One row of an omni wheel is closed by two halves that meet in its mid-plane. This is the half that shows, 8,000 a year. Datum: axle and mid-plane.

- Five rollers, 13 mm in diameter and 19.1 long over their cores, lie tangentially in the mid-plane, 22.5 from the axle. They turn on fixed 2 x 24 mm pins.
- The floor is 29 from the axle; the row's face is 6.5 up.
- Five M2 pan-head screws (head 4 x 1.6) on a 48 mm circle, midway between rollers, pull into the other half.
- That half has two 2.1 mm holes, 3.5 deep, 6.2 from the axle and a quarter turn from one roller.
- Hub: a spigot of 11.95 mm with flats 7.95 apart, facing those holes. A 14 mm collar or cap presses 1.5 above the mid-plane with 500 N.
- Up to 24.5 N on one roller, indoors.

Five roller windows, pin beds and a hub in one piece, 8,000 times a year, call for injection moulding. ABS is stiff and shrinks little, so the beds keep their size.

The pins lie half in each half, in grooves with a lead-in. That lets them be dropped in and needs no side cores. Each window is 19.6 mm wide, which leaves a pin about 2.2 mm of bed at either end. The window's root stays 1 mm off the roller's middle, and the 55 mm body stays 1.5 mm off the floor.

The face slopes down toward the arm tips, and the head seats lie 3.1 mm up, so the screw heads end level with the arms. The hub seat is 14.2 mm wide and 5 deep. Two 2 mm pilots enter the other half's holes and clock the pair.

Hollows 3.5 mm deep in the hidden side keep the walls even. Five shallow arc-shaped recesses ring the hub.

CAD program (build123d, mm):

```python
"""Wheel outer half. The half that shows: screw heads in its arms, a seat for the hub cap or the coupling's collar, two pilots behind."""

import math
from build123d import *

WHEEL_D = 58
M2_CLEAR = 2.4
EDGE_BREAK = 0.3
ROLLERS, ROW_W, BODY_D = 5, 13, 55
ROLLER_D = 13
ROLLER_R = (WHEEL_D - ROLLER_D) / 2
ARM_ANGLE = 180 / ROLLERS
HUB_FLAT_R, DOME_MID, ARM_TIP, RIM_ROUND, RIM_LAND = 8.3, (17, 5.9), (24.6, 4.7), (26.6, 3.6), 1.5  # the face's profile: radius, height
WINDOW_W, WINDOW_ROOT, WINDOW_CORNER, WINDOW_ROUND = 19.6, 15, 16.9, 1.5
SCOOP_FROM, SCOOP_ROOT, SCOOP_CORNER, WINDOW_BLEND = 3, 11.9, 17.3, 0.5
RECESS_R, RECESS_W, RECESS_ARC, RECESS_TURN, RECESS_FLOOR = 9.9, 1.8, 42, 10, 5.6
RECESS_SLANT, RECESS_SLOPE = 9, 25  # one end is pointed, and the walls lean out
SCREW_CIRCLE_D = 48
HEAD_SEAT_D = 4.3
HEAD_SEAT_Z = 3.1
HUB_BORE, HUB_AF = 12, 8  # two driving flats, a quarter turn from a roller, so that they fit both staggered rows
HUB_SEAT_D, HUB_SEAT_DEPTH = 14.2, 5  # takes the hub cap or the coupling's collar
PILOT_D = 2
PILOT_R = 6.2
PILOT_H = 2.5
BODY_WALL, POCKET_FROM, POCKET_TO, POCKET_DEPTH, RIB_W, POCKET_ROUND = 1.4, 8.4, 20.4, 3.5, 1, 0.55
PIN_D, PIN_L, PIN_PLAY, PIN_END_PLAY = 2, 24, 0.12, 0.4  # ISO 8734, hardened
DRAFT, BORE_DRAFT = 1, 0.55
LEAD_IN = 0.5
ON = (Align.CENTER, Align.CENTER, Align.MIN)
UNDER = (Align.CENTER, Align.CENTER, Align.MAX)


def polar(radius, angle):
    return radius * math.cos(math.radians(angle)), radius * math.sin(math.radians(angle))


def turned(*profile):
    """The half section (radius, z) of a round piece."""
    with BuildSketch(Plane.XZ, mode=Mode.PRIVATE) as section:
        Polygon(*profile, align=None)
    return section.sketch


def window(root, corner, width, z=0):
    """The outline of one roller's window at height z: open outward along +X, arched toward the hub."""
    with BuildSketch(Plane.XY.offset(z), mode=Mode.PRIVATE) as outline:
        with BuildLine():
            ThreePointArc((corner, width / 2), (root, 0), (corner, -width / 2))
            Polyline((corner, -width / 2), (WHEEL_D / 2, -width / 2), (WHEEL_D / 2, width / 2), (corner, width / 2))
        make_face()
        fillet(outline.vertices().group_by(Axis.X)[0], WINDOW_ROUND)
    return outline.sketch


def sector(radius, width, arc):
    """A piece of a ring, even about +X."""
    with BuildSketch(mode=Mode.PRIVATE) as piece:
        Circle(radius + width / 2)
        Circle(radius - width / 2, mode=Mode.SUBTRACT)
        Polygon((0, 0), polar(4 * radius, -arc / 2), polar(4 * radius, arc / 2), align=None, mode=Mode.INTERSECT)
    return piece.sketch


def wheel_pockets():
    """The five hollows in a wheel half's hidden side, which keep its walls even."""
    surround = offset(window(WINDOW_ROOT, WINDOW_CORNER, WINDOW_W), BODY_WALL)
    with BuildPart(mode=Mode.PRIVATE) as pocket:
        with BuildSketch():
            add(sector((POCKET_FROM + POCKET_TO) / 2, POCKET_TO - POCKET_FROM, 2 * ARM_ANGLE))
            with Locations(Rot(0, 0, ARM_ANGLE), Rot(0, 0, -ARM_ANGLE)):
                add(surround, mode=Mode.SUBTRACT)
                Rectangle(POCKET_TO, RIB_W, align=(Align.MIN, Align.CENTER), mode=Mode.SUBTRACT)
        extrude(amount=POCKET_DEPTH, taper=DRAFT)
        fillet(pocket.edges().filter_by_position(Axis.Z, POCKET_ROUND, 2 * POCKET_DEPTH), POCKET_ROUND)
    with BuildPart(mode=Mode.PRIVATE) as pockets:
        with PolarLocations(0, ROLLERS, start_angle=ARM_ANGLE):
            add(pocket.part)
    return pockets.part


def pin_grooves():
    """The beds of the five roller pins, half in each wheel half, with a lead-in all round."""
    wide, long = PIN_D + PIN_PLAY, PIN_L + PIN_END_PLAY
    with BuildPart(mode=Mode.PRIVATE) as grooves:
        with BuildSketch():
            with PolarLocations(ROLLER_R, ROLLERS):
                Rectangle(wide + 2 * EDGE_BREAK, long + 2 * EDGE_BREAK)
        extrude(amount=LEAD_IN, taper=45)
        with PolarLocations(ROLLER_R, ROLLERS):
            Cylinder(wide / 2, long, rotation=(90, 0, 0))
    return grooves.part


def two_flats(diameter, across, z=0):
    """A circle at height z with flats toward +Y and -Y."""
    with BuildSketch(Plane.XY.offset(z), mode=Mode.PRIVATE) as outline:
        Circle(diameter / 2)
        Rectangle(2 * diameter, across, mode=Mode.INTERSECT)
    return outline.sketch


def outer_bore():
    """The short bore through the floor of an outer half's hub seat."""
    with BuildPart(mode=Mode.PRIVATE) as bore:
        extrude(two_flats(HUB_BORE, HUB_AF), ROW_W / 2 - HUB_SEAT_DEPTH)
    return bore.part


def face_recess():
    """One of the five arc-shaped recesses round the hub, even about +X, with a pointed end."""
    near, far, end = RECESS_R - RECESS_W / 2, RECESS_R + RECESS_W / 2, RECESS_ARC / 2
    with BuildPart(mode=Mode.PRIVATE) as recess:
        with BuildSketch(Plane.XY.offset(RECESS_FLOOR)):
            with BuildLine():
                ThreePointArc(polar(far, -end), (far, 0), polar(far, end))
                Line(polar(far, end), polar(near, end))
                ThreePointArc(polar(near, end), (near, 0), polar(near, RECESS_SLANT - end))
                Line(polar(near, RECESS_SLANT - end), polar(far, -end))
            make_face()
        extrude(amount=ROW_W / 2 - RECESS_FLOOR + EDGE_BREAK, dir=(0, 0, 1), taper=-RECESS_SLOPE)
        fillet(recess.edges().filter_by_position(Axis.Z, 0, ROW_W / 2), EDGE_BREAK)
    return recess.part


def wheel_half(bore):
    """What both halves of a row share. They part at z = 0; a roller lies on +X."""
    face, rim, lean = ROW_W / 2, BODY_D / 2, math.tan(math.radians(DRAFT))
    sections = [window(root - lean * z, corner - lean * z, WINDOW_W + 2 * lean * z, z) for root, corner, z in
                [(WINDOW_ROOT, WINDOW_CORNER, 0), (WINDOW_ROOT, WINDOW_CORNER, SCOOP_FROM), (SCOOP_ROOT, SCOOP_CORNER, face)]]
    with BuildPart(mode=Mode.PRIVATE) as roller_room:
        loft(sections, ruled=True)
    pockets, grooves = wheel_pockets(), pin_grooves()
    with BuildPart() as half:
        with BuildSketch(Plane.XZ):
            with BuildLine():
                Polyline((HUB_FLAT_R, face), (0, face), (0, 0), (rim, 0), (rim - 2 * lean * RIM_LAND, RIM_LAND))
                ThreePointArc((rim - 2 * lean * RIM_LAND, RIM_LAND), RIM_ROUND, ARM_TIP)
                ThreePointArc(ARM_TIP, DOME_MID, (HUB_FLAT_R, face))
            make_face()
        revolve(axis=Axis.Z)
        with PolarLocations(0, ROLLERS):
            add(roller_room.part, mode=Mode.SUBTRACT)
        dome = half.faces().filter_by(GeomType.REVOLUTION)[0]
        fillet(dome.edges().filter_by(GeomType.CIRCLE, reverse=True), WINDOW_BLEND)
        for hollow in (pockets, grooves, bore):
            add(hollow, mode=Mode.SUBTRACT)
        with PolarLocations(SCREW_CIRCLE_D / 2, ROLLERS, start_angle=ARM_ANGLE):
            Cone(M2_CLEAR / 2, M2_CLEAR / 2 + lean * face, face, align=ON, mode=Mode.SUBTRACT)
    return half.part


blank, recess, face = wheel_half(outer_bore()), face_recess(), ROW_W / 2
seat, mouth = HUB_SEAT_D / 2, HUB_SEAT_D / 2 + HUB_SEAT_DEPTH * math.tan(math.radians(BORE_DRAFT))
with BuildPart() as half:
    add(blank)
    revolve(turned((0, face - HUB_SEAT_DEPTH), (seat, face - HUB_SEAT_DEPTH), (mouth, face - EDGE_BREAK), (mouth + EDGE_BREAK, face),
                   (0, face)), Axis.Z, mode=Mode.SUBTRACT)
    with BuildSketch(Plane.XY.offset(HEAD_SEAT_Z)):
        with PolarLocations(SCREW_CIRCLE_D / 2, ROLLERS, start_angle=ARM_ANGLE):
            Circle(HEAD_SEAT_D / 2)
    extrude(amount=ROW_W / 2, taper=-DRAFT, mode=Mode.SUBTRACT)
    with PolarLocations(0, ROLLERS, start_angle=RECESS_TURN):
        add(recess, mode=Mode.SUBTRACT)
    with GridLocations(0, 2 * PILOT_R, 1, 2):
        Cylinder(PILOT_D / 2, PILOT_H, align=UNDER)
    chamfer(half.faces().group_by(Axis.Z)[0].edges(), EDGE_BREAK)

result = half.part
```
